Water jets must not get under a small two-pole socket that is screwed to a flat, milled pad on a motor's housing, both 19.6 x 17 mm. The socket stands on four round feet, 4.6 mm across and 0.8 mm high, at the corners of a 14.6 x 11.6 mm rectangle about its centre, and two M2 screws go through feet on one diagonal, into tapped holes that do not open into the housing's sealed inside. Leads pass through a 7.4 x 9 mm window with 2.2 mm corners, its centre 0.5 mm off the socket's along the 17 mm side. A collar under the socket, 7 x 8.6 mm, reaches into the middle of this window. Design the seal for this gap, for 30,000 motors a year, stored at -15 to 70 °C and touched by machine oil.

The feet fix the gap at 0.8 mm however hard the screws are turned, so a 1 mm sheet is always squeezed by a fifth. NBR stands the oil and the temperatures, and a flat shape can be cut from sheet with a steel-rule die.

The seal only has to close round the window. Its four corners are cut away to pass the feet with 0.2 mm to spare, because rubber caught under a foot would hold the socket up and spoil the squeeze. This also leaves both screws outside the seal, and as their holes do not open into the housing's sealed inside, they need no sealing of their own.

What remains is a cross with the window in it. The narrowest land, between a window corner and the nearest foot, is 1.8 mm wide. Elsewhere the outline follows the pad, which helps to place the gasket by eye. But the outline is the same when turned end for end, and the window would then lie 1 mm off, with 0.8 mm of rubber in the collar's way. So the gasket's window must be matched to the pad's before the socket goes on.

CAD program (CadQuery, mm):

```python
"""Socket gasket."""

import cadquery as cq

GASKET_T = 1
GASKET_SEATED = 0.8
BRAKE_PAD = (19.6, 17)
BRAKE_PAD_Y = 31.1
BRAKE_AT = (9.4, BRAKE_PAD_Y + GASKET_SEATED, 81.5)
BRAKE_FOOT_D = 4.6
BRAKE_HOLES = (14.6, 11.6)
BRAKE_WINDOW = (82, 7.4, 9)  # place along the motor's shaft, width, length
WINDOW_R = 2.2

notch = BRAKE_FOOT_D / 2 + 0.2
window = (
    cq.Workplane("XY")
    .center(0, BRAKE_AT[2] - BRAKE_WINDOW[0])
    .rect(*BRAKE_WINDOW[1:])
    .extrude(GASKET_T)
    .edges("|Z")
    .fillet(WINDOW_R)
)
notches = (
    cq.Workplane("XY")
    .rarray(BRAKE_HOLES[0] + 2 * notch, BRAKE_HOLES[1] + 2 * notch, 2, 2)  # clear of the feet
    .rect(4 * notch, 4 * notch)
    .extrude(GASKET_T)
    .edges("|Z")
    .fillet(notch)
)
gasket = cq.Workplane("XY").rect(*BRAKE_PAD).extrude(GASKET_T).cut(window).cut(notches)

result = gasket
```
